- Top rail along the front of a machine cabinet, and again along the back. Forty are needed a year.
- It spans 1,210 mm between two 40 mm square steel legs and is joined to both.
- The worktop rests on it. The door tops lie 30 mm below the worktop's underside and need 4 mm free above them, so the rail has 26 mm of height.
- The front rail takes the upper pivots of two doors: M6 shoulder screws from below, 266 and 1,194 mm from the left end and 10.5 mm behind the legs' front faces.
- A 40 mm upright meets the front rail from below, centred 230 mm from the left end.
- Loads: 500 N from a person leaning on the worktop's edge, and about 100 N sideways at a pivot.
- Indoors; painted together with the frame.

The height left over the doors decides the section. A 40 × 25 × 3 mm tube in S235 fits the 26 mm and is as deep as the legs, so its faces finish flush with them.

The longest free span is the rear rail's, 1,210 mm. With 500 N in its middle the tube bends about 2.9 mm if its ends are taken as free (I about 30,100 mm⁴), at 63 MPa. Welded ends reduce both.

The door pivots need more thread than a 3 mm wall offers, so two 9 mm holes in the lower face take M6 rivet nuts. They sit 9.5 mm in front of the tube's axis, still on the flat between the corner radii.

Welding closes both ends, so a 4.5 mm hole in one side lets hot air out. The rear rail is cut and drilled the same, which keeps one part; its pivot holes stay empty.

The model, in CadQuery:

```python
"""Lintel, drawn upside down about its middle: its lower face is at +Z, its left end at +X and its front at -Y."""

import cadquery as cq

DECK_L = 1300
TUBE, TUBE_WALL, TUBE_R, TOP_TUBE, LEG_IN = 40, 3, 5, 25, 25  # welded frame
RIVET_NUT_D = 9
RAIL_L = DECK_L - 2 * LEG_IN - TUBE
PANEL_T = 1.5
PANEL_IN = LEG_IN - TUBE / 2 - PANEL_T
MULLION_X = 275
DOOR_GAP = 4
DOOR_PIVOT = 12
DOOR_X = (MULLION_X + TUBE / 2 + DOOR_GAP + DOOR_PIVOT, DECK_L - LEG_IN - TUBE / 2 - DOOR_GAP - DOOR_PIVOT)


def box_tube(length, u=TUBE, v=TUBE, wall=TUBE_WALL, r=TUBE_R):
    outer = cq.Workplane("XY").box(length, u, v).edges("|X").fillet(r)
    inner = cq.Workplane("XY").box(length, u - 2 * wall, v - 2 * wall).edges("|X").fillet(r - wall)
    return outer.cut(inner)


PIVOT_Y = PANEL_IN + DOOR_PIVOT - LEG_IN
length = RAIL_L
high = TOP_TUBE
holes = [(DECK_L / 2 - x, PIVOT_Y) for x in DOOR_X]

result = (
    box_tube(length, TUBE, high)
    .cut(cq.Workplane("XZ").circle(4.5 / 2).extrude(-TUBE / 2))
    .cut(cq.Workplane("XY").pushPoints(holes).circle(RIVET_NUT_D / 2).extrude(high / 2))
)
```
